A folding quadcopter's front left arm swings inside a shoulder made of an upper cover and this lower half. Measure x to the left from the centreline, y rearward from the midpoint of the four pivots, and depth below the seam.

1. The arm's hub, 15 mm across with a 6.5 mm bore, turns about (46, -55.5). Its underside is 4 mm deep.
2. Open, the arm points 36.5° ahead of the cross axis; it folds 140° rearward and must stop at both ends.
3. A leaf spring in the arm, from 2.1 mm below to 1.2 mm above the seam, must find a holding place at each end.
4. A hard landing puts 56 N sideways on each end of the hub's bearing.
5. The belly has four 2 mm pins at x = 11, y = -43.5 to -30.3, and 3.5 mm screw bosses at (9.3, -48.8) and (12.6, -13.4), 3.4 mm deep.
6. The cover takes 1.7 mm screws from below at (21.1, -51), (19.6, -14.3), (36.3, -59.2) and (29.4, -33), and a fifth at the pivot, up through the post into a 3.5 mm spigot whose tip is 1.8 mm above the seam.
7. Four arm wires cross to the body.

Yearly need: 100,000.

Post, stops and fixings all rise from one floor, so a single ABS moulding can hold them, with 1.1 mm walls and no slides. The post is about 6.2 mm across, which leaves some 0.3 mm of play in the hub. Its top has a socket, so that the cover can support it there and it isn't a cantilever under the landing load. The floor is thickened over a 22 mm circle round its root.

Two upright notches in the post receive the spring. Each lies 5° beyond its stop, so the spring keeps pushing the arm home. The open arm's heel meets a thickened wall, and the folded arm's flank meets a rib beside a screw boss.

The belly's pins enter holes in a raised rim, and two cups fit over its screw bosses. Screw heads from below sink into wells. Two notched forks pinch the wires and keep them in their path.

The part in FreeCAD (millimetres):

```python
"""Left shoulder tray."""

import FreeCAD as App
import Part
from FreeCAD import Vector
import math

SEAM = 22  # height of the seam of shells, shoulders, arms and battery
WALL = 1.1
GAP = 0.2  # between mouldings that lie side by side or one in the other
DRAFT, BOSS_DRAFT = 1.5, 0.7  # degrees
PIVOT_X, PIVOT_Y = 46, 55.5
ARM_ANGLE = 36.5
FOLD_FRONT = 140
BELLY = [(-76, 9.8, 14.4, 9.4, 19, 7.4, 16.7, 5, 15), (-70, 11.3, 13.1, 10.9, 18.6, 8.6, 15.8, 5.8, 13.7), (-64, 12.6, 12.2, 12.1, 18.1, 10, 15.1, 7, 12.8),
         (-52, 13.5, 11.2, 13, 17.7, 11.2, 14.2, 8.2, 11.7), (-40, 14, 11, 13.5, 17.5, 11.8, 13.9, 8.8, 11.4), (-25, 15.4, 11, 14.9, 17.3, 13.1, 13.6, 10, 11.3),
         (-12, 17.8, 11, 17.2, 17.2, 15.3, 13.5, 11.8, 11.3), (0, 19.9, 11, 19.3, 17, 17.1, 13.4, 13.4, 11.3), (10, 22.8, 11, 22.2, 16.6, 19, 13.6, 14.6, 11.3),
         (20, 29.8, 11, 29.3, 16.2, 22, 14.4, 16, 11.3), (30, 37.2, 11.1, 36.8, 16, 25, 14.9, 17, 11.4), (40, 45.4, 11.3, 45, 16, 28, 15.2, 18, 11.6),
         (52, 57, 11.8, 56.6, 16, 31, 15.6, 19, 12.1), (68, 73, 13.4, 72.6, 16.2, 36, 15.9, 20, 13.6)]
CHEEK_BOTTOM = [(-69, 23), (-63, 18.4), (-58, 16.2), (-48, 16.2)]  # y, z
SHOULDER = [(0, -50, -5.2, 32, 32.4, 15.6), (14, -52, -5.4, 31.8, 32.4, 15.6), (18, -53.3, -5.8, 31.7, 32.2, 15.6), (21, -54.4, -8.8, 31.6, 32, 15.6),
            (26, -56.5, -17.4, 31.3, 31.6, 15.7), (34, -60.5, -28.2, 30.6, 31, 15.8), (46, -67.1, -40.6, 29.2, 30.2, 16), (60, -75.2, -54.4, 27.6, 29, 16.2)]
TRAY_Z = SHOULDER[0][5]
NOSE_WAY = 11.8  # half the opening between the shoulders behind the camera
TIP = [(3.4, -13), (8.7, 0.5), (4.8, 13)]  # arc of a shoulder's tip, in u and v
SLOT_Z0, SLOT_Z1 = 17.8, 26.2  # the opening that an arm swings in
FRONT_SLOT = ((57, -51.5), (31.2, -24.7))
HEEL_U = 1
ARM = [(HEEL_U, 9.5, 25.3, 18.7, 0), (8, 9, 25.3, 18.7, 0), (22, 7.5, 25.3, 18.7, 0), (29, 6.9, 25.6, 18.7, 0.1), (34, 7.2, 26.4, 18.4, 0.45), (39, 9.3, 27.5, 17.8, 0.85), (42, 10.4, 27.9, 17.5, 1)]
HUB_R = 7.5
HUB_Z0 = 18
SCREW_D = 1.7
BOSS_D = 3.5
SPACER_D = 4.1
WELL_D = 5.6
WELL_BORE = 3.5
SEAT_Z = 17.7
PIVOT_RING_D, PIVOT_RING_Z = 6.3, 16.4
SHOULDER_SCREWS, SHOULDER_DRAIN = [(21.1, -51), (19.6, -14.3)], (19.8, -37)
CORNER_SCREW_FRONT = (-5.6, -8.8)  # u, v of the open arm
STOP_SCREW_FRONT = (25.8, 10.9)  # u, v of the folded arm
TRAY_SCREWS, TRAY_SEAT_Z, TRAY_CUP_D = [(9.3, -48.8), (12.6, -13.4)], 18.6, 5.8  # their bosses, tied across the belly, take a shoulder's pull in a hard landing
TRAY_PINS, TRAY_PIN_D, TRAY_RIM_Z = [(11, -43.5 + 4.4 * k) for k in range(4)], 2, 17.8
SHOULDER_TABS = [(29.6, -54.6, -117), (24.4, -21, 35)]
POST_D = 6.2
SPIGOT_D = 3.5
POST_SOCKET_Z = 23.7
POST_FOOT_D = 22
POST_FOOT_Z = 17.65
NOTCH_FLOOR, NOTCH_R, NOTCH_LEAD = 2.67, 2, 5  # each notch lies some degrees past its stop, so that the spring presses the arm to the stop
LEAF_Z = 19.9
WIRE_GRIP_W = 1.4
IN_FRONT = [(39.6, -50, 27), (34, -51.5, 26.8), (29, -48.5, 26.2), (27.6, -43.5, 25.6), (23.5, -39.6, 25.2), (15.6, -32.4, 25.2), (9, -24.8, 28.6), (6.8, -17.5, 32.4)]
FORKS, FORK_W, FORK_DEPTH = (4, 5), 3.8, 2.4  # the points that they stand at


def even(rows, count):
    """Rows at even steps, on curves that pass through the given ones and never overshoot them."""
    steps = [math.hypot(b[0] - a[0], 0.7 * max(abs(v - u) for u, v in zip(a[1:], b[1:]))) for a, b in zip(rows, rows[1:])]
    rates = [[(v - u) / h for u, v in zip(a, b)] for a, b, h in zip(rows, rows[1:], steps)]
    slopes = [rates[0], *([2 * p * q / (p + q) if p * q > 0 else 0 for p, q in zip(a, b)] for a, b in zip(rates, rates[1:])), rates[-1]]
    out = []
    for i in range(count):
        s, k = i * sum(steps) / (count - 1), 0
        while k < len(steps) - 1 and s > steps[k]:
            s, k = s - steps[k], k + 1
        t, h = s / steps[k], steps[k]
        out.append([(1 + 2 * t) * (1 - t) ** 2 * a + t * (1 - t) ** 2 * h * p + t * t * (3 - 2 * t) * b + t * t * (t - 1) * h * q
                    for a, b, p, q in zip(rows[k], rows[k + 1], slopes[k], slopes[k + 1])])
    return out


def curve(points):
    """A smooth curve inside its control polygon."""
    spans = len(points) - 3
    spline = Part.BSplineCurve()
    spline.buildFromPolesMultsKnots(points, [4] + [1] * (spans - 1) + [4], [k / spans for k in range(spans + 1)], False, 3)
    return spline.toShape()


def arch(points):
    return Part.Wire([curve(points), Part.LineSegment(points[-1], points[0]).toShape()])


def skin(net, along, wall):
    """The half body below the seam, lofted through control polygons. With wall, the room inside, which reaches past the seam."""
    sections = []
    for i, row in enumerate(net):
        middle, points = (row[0] + row[-1]) / 2, []
        for j, p in enumerate(row):
            ways = [(b - a).normalize() for a, b in zip(row[max(j - 1, 0):j + 1], row[max(j - 1, 0) + 1:j + 2])]
            tangent = sum(ways, Vector()).normalize()
            inward = tangent.cross(along)
            inward = inward * math.copysign(1, inward.dot(middle - p))
            run = net[min(i + 1, len(net) - 1)][j] - net[max(i - 1, 0)][j]
            points.append(p + inward * (wall * math.hypot(1, run.dot(inward) / run.dot(along)) / math.sqrt(tangent.dot(ways[0]))))
        for j in (0, -1):
            points[j] = Vector(points[j].x, points[j].y, SEAM + (0.5 if wall else 0))
        sections.append(arch(points))
    return Part.makeLoft(sections, True, False, False, 8)


def lean(z, degrees=DRAFT):
    return abs(z - SEAM) * math.tan(math.radians(degrees))


def fuselage(wall=0.0):
    """Belly and rear shoulders in one loft, before nose and tail are trimmed."""
    net = []
    for y, w, crown, xe, ze, xr, zr, xc, zc in even(BELLY, 26):
        knee, f = SEAM + 0.55 * (ze - SEAM), 5 / (math.hypot(xe - xr, ze - zr) + 6)
        half = [(w, SEAM), (w - lean(knee), knee), (xe, ze), (xe + f * (xr - xe), ze + f * (zr - ze)), (xr, zr), (xc, zc), (0.45 * xc, crown)]
        net.append([Vector(x, y, z) for x, z in half + [(-x, z) for x, z in half[::-1]]])
    return skin(net, Vector(0, 1, 0), wall)


def shoulder(wall=0.0):
    """The lower half of the front shoulder on the +x side, before its tip is trimmed."""
    net = []
    for x, y0, y1, _, _, under in even(SHOULDER, 22):
        k0, k1 = SEAM + 0.55 * (under - SEAM), SEAM + 0.6 * (under - SEAM)
        points = [(y0, SEAM), (y0 + lean(k0, 2), k0), (y0 + 0.5, under + 0.1), (y0 + 2.6, under), ((y0 + y1) / 2, under - 0.1),
                  (y1 - 5, under), (y1 - 0.6, under + 0.1), (y1 - lean(k1, 3), k1), (y1, SEAM)]
        net.append([Vector(x, y, z) for y, z in points])
    return skin(net, Vector(1, 0, 0), wall)


def plan(u, v, fold=0):
    """x and y of a point of the front arm on the +x side, folded by so many degrees. u runs from the pivot outward along the arm, v toward the side it folds to."""
    p = App.Rotation(Vector(0, 0, 1), fold - ARM_ANGLE).multVec(Vector(u, v, 0))
    return PIVOT_X + p.x, p.y - PIVOT_Y


def prism(points, way):
    corners = [Vector(*p) for p in points]
    return Part.Face(Part.makePolygon(corners + corners[:1])).extrude(Vector(*way))


def past_tip(inset=0.0):
    """All that lies past the drafted tip of the shoulder on the +x side."""
    def outline(z):
        shift = inset + (SEAM - z) * math.tan(math.radians(3))
        a, b, c = (Vector(*plan(u - shift, v), z) for u, v in TIP)
        sides = Part.makePolygon([c, Vector(*plan(45, 25), z), Vector(*plan(45, -25), z), a])
        return Part.Wire([Part.Arc(a, b, c).toShape(), *sides.Edges])
    return Part.makeLoft([outline(SEAM + 2), outline(SEAM - 14)], True, True)


def arm_slot():
    """The opening in the shoulder on the +x side: across the tip, and along the flank to a round end."""
    a, b = (Vector(*p, SEAM) for p in FRONT_SLOT)
    way, high = (b - a).normalize(), SLOT_Z1 - SLOT_Z0
    across, up = way.cross(Vector(0, 0, 1)), Vector(0, 0, high / 2)
    p, q = a + way * (high / 2), b - way * (high / 2)
    rim = Part.Wire([Part.LineSegment(p + up, q + up).toShape(), Part.Arc(q + up, b, q - up).toShape(),
                     Part.LineSegment(q - up, p - up).toShape(), Part.Arc(p - up, a, p + up).toShape()])
    flank = Part.Face(rim).translated(across * -3.2).extrude(across * 6.4)
    tip = prism([(*plan(u, v), SLOT_Z0) for u, v in ((HEEL_U, -14), (14, -14), (14, 13), (HEEL_U, 13))], (0, 0, high))
    return flank.fuse(tip).removeSplitter()


def cheek_zone():
    """The part of the nose, on the +x side, that belongs to the front shoulders."""
    y1 = CHEEK_BOTTOM[-1][0]
    return prism([(6, y, z) for y, z in CHEEK_BOTTOM] + [(6, y1, CHEEK_BOTTOM[0][1])], (14, 0, 0))


def peg(x, y, z0, z1, d, draft=BOSS_DRAFT):
    """A drafted pin, boss or hole that is d across at its tip, z1, and wider at its root, z0."""
    at, way, high = Vector(x, y, z0), Vector(0, 0, math.copysign(1, z1 - z0)), abs(z1 - z0)
    if not draft:
        return Part.makeCylinder(d / 2, high, at, way)
    return Part.makeCone(d / 2 + high * math.tan(math.radians(draft)), d / 2, high, at, way)


def rib(x, y, heading, length, width, z0, z1, draft=BOSS_DRAFT):
    """A drafted rib from x, y along its heading, of that length and width at its tip, z1."""
    more, high = abs(z1 - z0) * math.tan(math.radians(draft)), abs(z1 - z0)
    wedge = Part.makeWedge(-more, 0, -width / 2 - more, -width / 2, 0,
                           length + more, high, width / 2 + more, width / 2, length)
    turn = App.Rotation(Vector(0, 0, 1), heading) * App.Rotation(Vector(1, 0, 0), math.copysign(90, z1 - z0))
    wedge.Placement = App.Placement(Vector(x, y, z0), turn)
    return wedge


def joint_screws():
    """The two screws beside the front fold on the +x side: at the leading corner, and in the boss that stops the folded arm."""
    return [plan(*CORNER_SCREW_FRONT), plan(*STOP_SCREW_FRONT, FOLD_FRONT)]


def stop_rib():
    """The rib that the folded arm's flank meets."""
    u, v = STOP_SCREW_FRONT
    flank = next(a[1] + (b[1] - a[1]) * (u - a[0]) / (b[0] - a[0]) for a, b in zip(ARM, ARM[1:]) if b[0] > u)
    return rib(*plan(u, v, FOLD_FRONT), FOLD_FRONT - ARM_ANGLE - 90, v - flank - 0.04, 1.2, 14.5, SEAM)


def heel_stop():
    """The wall is thicker from the corner screw to the slot's end, where the open arm's heel meets it."""
    u = CORNER_SCREW_FRONT[0]
    return rib(*plan(u, -HUB_R - 2.4), -ARM_ANGLE, HEEL_U + GAP - u, 4, SEAM - 12, SEAM)


def lower_bosses(points):
    return [p for x, y in points for p in (peg(x, y, 9, SEAT_Z + 1.1, WELL_D, 1), peg(x, y, SEAT_Z, SEAM, SPACER_D, 1))]


def screw_wells(points):
    """Counterbore and clearance hole for each screw that goes in from below."""
    return [p for x, y in points for p in (peg(x, y, 9, SEAT_Z, WELL_BORE, 1), peg(x, y, SEAM + 5, SEAT_Z - 0.5, SCREW_D + 0.2, 1))]


def pivot_ring(x, y):
    """The shallow counterbore round a pivot screw's well."""
    return peg(x, y, 9, PIVOT_RING_Z, PIVOT_RING_D, 1)


def seam_tabs(tabs):
    """Ribs on a lower half, each with a finger that stands inside the upper half's wall."""
    return [rib(x, y, a, 3.4, 1, 9, SEAM) for x, y, a in tabs], [rib(x, y, a, 1.9, 0.96, SEAM - 0.5, SEAM + 1.8) for x, y, a in tabs]


def notched_rib(x, y, heading, z0, floor, top):
    """A rib across the way of an arm's four wires, with a notch that pinches them and has a lead-in."""
    notch = [rib(-1, 0, 0, 2, WIRE_GRIP_W, top + 1, floor), rib(-1, 0, 0, 2, WIRE_GRIP_W - 0.1, top + 0.1, top - 0.35, 35)]
    at = App.Placement(Vector(x, y, 0), App.Rotation(Vector(0, 0, 1), heading))
    return rib(0, -FORK_W / 2, 90, FORK_W, 1.1, z0, top).cut(notch).transformed(at.toMatrix())


def wire_forks(route):
    """The forks on the +x side that keep an arm's wires off the screw bosses and out of the battery bay: whole, and what stands over the seam."""
    forks = []
    for k in FORKS:
        a, b, c = (Vector(*p) for p in route[k - 1:k + 2])
        way = (b - a).normalize() + (c - b).normalize()
        forks.append(notched_rib(b.x, b.y, math.degrees(math.atan2(way.y, way.x)), 9, b.z - 0.7, b.z - 0.7 + FORK_DEPTH))
    over = Part.makeBox(80, 80, 20, Vector(-10, -80, SEAM - 1))
    return forks, [fork.common(over) for fork in forks]


def pivot_post():
    """The post that an arm turns on, with its thrust pad and the detent's two notches."""
    x, y = PIVOT_X, -PIVOT_Y
    post = peg(x, y, HUB_Z0 - 0.5, SLOT_Z1, POST_D - 0.1)
    post = post.makeChamfer(0.5, [e for e in post.Edges if e.BoundBox.ZMin > SLOT_Z1 - 0.1])
    post = post.cut([peg(*plan(NOTCH_FLOOR + NOTCH_R, 0, fold), SLOT_Z1 + 1, LEAF_Z - 0.4, 2 * NOTCH_R - 0.04) for fold in (-NOTCH_LEAD, FOLD_FRONT + NOTCH_LEAD)])
    post = post.cut(peg(x, y, SLOT_Z1 + 1, POST_SOCKET_Z, SPIGOT_D + GAP))
    return post.fuse(peg(x, y, 16.8, HUB_Z0, 9)).removeSplitter()


def post_foot():
    """The floor is thicker round a post."""
    return peg(PIVOT_X, -PIVOT_Y, 9, POST_FOOT_Z, POST_FOOT_D)


def shoulder_screws():
    return SHOULDER_SCREWS + joint_screws()


def cheek():
    return fuselage().common(cheek_zone()).cut(fuselage(WALL))


def shoulder_room():
    return shoulder(WALL).cut(past_tip(WALL))


def corner_notch():
    """The corner screw's well touches the leading edge, and is opened to it."""
    return rib(*joint_screws()[0], -118, 4, 2.8, 9, SEAT_Z, 1)


def tray_edge():
    """What lies inboard of a shoulder tray."""
    return prism([(x, y, 10) for x, y in ((-1, -56), (NOSE_WAY, -56), (NOSE_WAY, -46.5), (8.9, -46.5), (8.9, -28), (11.2, -20), (11.2, -10), (15.4, -3), (-1, -3))], (0, 0, 15))


def make_left_shoulder_tray():
    (tabs, fingers), (forks, prongs) = seam_tabs(SHOULDER_TABS), wire_forks(IN_FRONT)
    rim = rib(TRAY_PINS[0][0], -47, 90, 19, 4.6, 9, TRAY_RIM_Z)  # round the pins' holes
    cup_top, (cup_x, cup_y) = TRAY_SEAT_Z + WALL, TRAY_SCREWS[0]
    tray = shoulder().cut([past_tip(), tray_edge()])
    tray = tray.fuse(cheek())
    tray = tray.cut(shoulder_room().cut([*lower_bosses(shoulder_screws()), stop_rib(), heel_stop(), post_foot(), rim, *tabs, *forks]))
    tray = tray.cut(arm_slot())
    tray = tray.fuse([pivot_post(), *fingers, *prongs])
    # two cups that are screwed down on the lower shell's bosses; a web ties the front one to the rim and the leading wall
    tray = tray.fuse([*(peg(x, y, TRAY_Z + 0.05, cup_top, TRAY_CUP_D) for x, y in TRAY_SCREWS), rib(cup_x + 2.6, cup_y - 2.1, 90, 5, 2.4, TRAY_Z + 0.9, cup_top - 0.1)])
    tray = tray.cut([tool for x, y in TRAY_SCREWS for tool in (peg(x, y, 14, TRAY_SEAT_Z, BOSS_D + GAP), peg(x, y, 14, cup_top + 1, SCREW_D + 0.25, 0))])
    tray = tray.cut([*screw_wells([*shoulder_screws(), (PIVOT_X, -PIVOT_Y)]), pivot_ring(PIVOT_X, -PIVOT_Y), corner_notch(), peg(*SHOULDER_DRAIN, 14, 19, 2.2, 0)])
    tray = tray.cut([peg(x, y, 14, 19, TRAY_PIN_D + GAP, 0) for x, y in TRAY_PINS])
    return tray.removeSplitter()


result = make_left_shoulder_tray()
Part.show(result)
```
